Two of these mesh at 90° and 1:1 inside a robot's wrist, so 2,400 a year.

- Datum: the point where the two axes cross.
- Each shaft is 40.01 mm across and begins 60 mm from the datum, with a 6 mm key, 16 mm long, centred at 69 mm. Behind the gear a shim or a shoulder stands at 78 mm.
- In one of the two, a ball bearing 20 × 47 × 14 sits from 45 to 59 mm and carries a thinner shaft through the middle.
- Nearer the datum runs a smaller gear pair: 29 mm radius at 25 mm, with hubs of 38 mm reaching to 41 mm.
- A reducer's flat face stands 50 mm from the datum, square to one shaft, with a 62 mm bore round that shaft.
- Peak torque 52 N m, reversing, at up to 1,850 rpm, in grease.

The reducer's face limits the radius to 50 mm. Thirty teeth of module 3 give a 90 mm pitch circle, and with stub teeth the tip reaches 46.7 mm, which leaves 3.3 mm.

With a 13 mm face the teeth carry 52 / 0.040 = 1.3 kN, about 90 MPa at the root. Case-hardened 16MnCr5 takes that easily, so straight teeth milled on a turned blank will do. Spiral teeth would run quieter but need a special machine.

The front is dished to clear the smaller gears. A 47 mm seat there takes the bearing, and both gears have it, so one part serves both shafts. The 58 mm hub runs back to 78 mm inside the reducer's bore with 2 mm to spare. The gear's own bore is 0.02 mm tight and the gear is warmed to go on; the key is a second hold.

On the reducer's shaft the back of the teeth runs in front of the reducer's flat face. At 50 mm it would lie flush with that face and rub on it at up to 1,850 rpm. So the gear's back there (`plate` in the model) is at 49 mm, which gives a 1 mm gap and still leaves 1.9 mm of steel behind the tooth gaps.

The model, in build123d:

```python
"""Large mitre gear."""

import math
from typing import NamedTuple
from build123d import *

SNUG = 0.02
KEY_SIZE = 6
KEY_WAY = 2.8


def polar(radius, angle):
    return radius * math.cos(math.radians(angle)), radius * math.sin(math.radians(angle))


def corners_of(length, width, x=0, y=0):
    return [(x + i * length / 2, y + j * width / 2) for i, j in ((-1, -1), (1, -1), (1, 1), (-1, 1))]


class Bearing(NamedTuple):
    bore: float
    outside: float
    width: float


BEARINGS = {
    "6822": Bearing(110, 140, 16), "6932": Bearing(160, 220, 28), "32014": Bearing(70, 110, 25), "32012": Bearing(60, 95, 23), "32008": Bearing(40, 68, 19),
    "6815": Bearing(75, 95, 10), "6811": Bearing(55, 72, 9), "6808": Bearing(40, 52, 7), "6806": Bearing(30, 42, 7), "6008": Bearing(40, 68, 15),
    "6004": Bearing(20, 42, 12), "6204": Bearing(20, 47, 14), "HK2020": Bearing(20, 26, 20),
}
BACKLASH = 0.1
MITRE_MODULE, MITRE_ADDENDUM, MITRE_DEDENDUM = 3, 2.4, 3  # stub teeth


class Mitre(NamedTuple):
    teeth: int
    face: float
    bore: float
    hub: float
    front: float  # from the apex, as are the next two
    plate: float
    back: float
    shaft: float  # as ground
    bearing: tuple = ()  # one that sits in its front


LARGE_MITRE = Mitre(30, 13, 40, 58, 43, 49, 78, 40.01, BEARINGS["6204"])  # its plate clears the reducer's face, at 50, by 1
MITRE_BEARING_X = 45  # front of the ball bearing, from the apex


def on_z(z, way=1, x=0, y=0):
    return Plane((x, y, z), x_dir=(1, 0, 0), z_dir=(0, 0, way))


def outline(points):
    """A face through corners (x, y) or (x, y, radius)."""
    turns = []
    for before, here, after in zip([points[-1], *points], points, [*points[1:], points[0]]):
        corner = Vector(here[:2])
        if len(here) == 2:
            turns.append([corner])
            continue
        back, on = (Vector(before[:2]) - corner).normalized(), (Vector(after[:2]) - corner).normalized()
        half = math.radians(back.get_angle(on)) / 2
        leg, crown = here[2] / math.tan(half), here[2] / math.sin(half) - here[2]
        turns.append([corner + back * leg, corner + (back + on).normalized() * crown, corner + on * leg])
    edges = []
    for turn, following in zip(turns, [*turns[1:], turns[0]]):
        if len(turn) == 3:
            edges.append(Edge.make_three_point_arc(*turn))
        edges.append(Edge.make_line(turn[-1], following[0]))
    return Face(Wire(edges))


def spin(profile, plane=Plane.XY, mode=Mode.ADD):
    """Revolves corners (radius, height) about the plane's normal."""
    revolve(plane * (Plane.XZ * outline(profile)), Axis(plane.origin, plane.z_dir), mode=mode)


PRESSURE_ANGLE = 20


def gap_angle(radius, module, teeth):
    """Half of the gap between two involute teeth at a radius, in degrees."""
    pressure = math.radians(PRESSURE_ANGLE)
    roll = math.acos(min(1, module * teeth / 2 * math.cos(pressure) / radius))
    return math.degrees((math.pi / 2 + BACKLASH / module) / teeth + math.tan(roll) - roll - math.tan(pressure) + pressure)


def hub_keyway(bore, to):
    return KEY_SIZE, bore / 2 + KEY_WAY, to


def cut_keyway(start, width, reach, to):
    extrude(on_z(start) * outline(corners_of(reach, width, reach / 2)), to - start, dir=(0, 0, 1), mode=Mode.SUBTRACT)


def mitre_heel(mitre, height):
    """Radius and distance from the apex, on the back cone, at a height above the pitch circle."""
    pitch = MITRE_MODULE * mitre.teeth / 2
    return pitch + height * math.sqrt(0.5), pitch - height * math.sqrt(0.5)


def mitre_toe(mitre):
    """The size of a tooth's inner end, as a share of its outer end."""
    return 1 - mitre.face / (MITRE_MODULE * mitre.teeth * math.sqrt(0.5))


def mitre_flank(mitre, height, side):
    """A point on the flank of the gap that lies along x, on the back cone."""
    teeth, (radius, z) = mitre.teeth * math.sqrt(2), mitre_heel(mitre, height)
    return Vector(*polar(radius, side * math.sqrt(2) * gap_angle(MITRE_MODULE * teeth / 2 + height, MITRE_MODULE, teeth)), z)


def mitre_outside(mitre):
    tip, root = mitre_heel(mitre, MITRE_ADDENDUM), mitre_heel(mitre, -MITRE_DEDENDUM - 1)
    toe = [mitre_toe(mitre) * size for size in tip]
    return [tuple(toe), tip, root, (root[0], mitre.plate), (mitre.hub / 2, mitre.plate), (mitre.hub / 2, mitre.back - 0.5), (mitre.hub / 2 - 0.5, mitre.back)]


def mitre_inside(mitre):
    """The gear is warmed and shrunk onto its shaft."""
    (toe_radius, toe), r = mitre_outside(mitre)[0], (mitre.shaft - SNUG) / 2
    dish, seat, floor = [(toe_radius - 1, toe), (toe_radius - 1 - (mitre.front - toe), mitre.front)], [], mitre.front
    if mitre.bearing:
        wall, floor = (mitre.bearing.outside - SNUG) / 2, MITRE_BEARING_X + mitre.bearing.width
        seat = [(wall + 0.5, mitre.front), (wall, mitre.front + 0.5), (wall, floor)]
    return [*dish, *seat, (r + 0.5, floor), (r, floor + 0.5), (r, mitre.back - 0.5), (r + 0.5, mitre.back)]


mitre = LARGE_MITRE

rises = [(0, 0.9), (0.22, 0.28), *(((MITRE_DEDENDUM + MITRE_ADDENDUM + 0.5) * k / 8, 0) for k in range(1, 9))]  # over the root, and the fillet's width there
left, right = ([mitre_flank(mitre, rise - MITRE_DEDENDUM, side) - (0, side * width) for rise, width in rises] for side in (1, -1))
sections = [Wire([Edge.make_spline([p * share for p in left]), Edge.make_line(left[-1] * share, right[-1] * share),
                  Edge.make_spline([p * share for p in right[::-1]]), Edge.make_line(right[0] * share, left[0] * share)]) for share in (mitre_toe(mitre) - 0.12, 1.05)]
with BuildPart() as part:
    spin(mitre_outside(mitre) + mitre_inside(mitre)[::-1])
    with PolarLocations(0, mitre.teeth, 180 / mitre.teeth):
        add(Solid.make_loft(sections, ruled=True), mode=Mode.SUBTRACT)
    cut_keyway(mitre.front, *hub_keyway(mitre.bore, mitre.back))

result = part.part
```
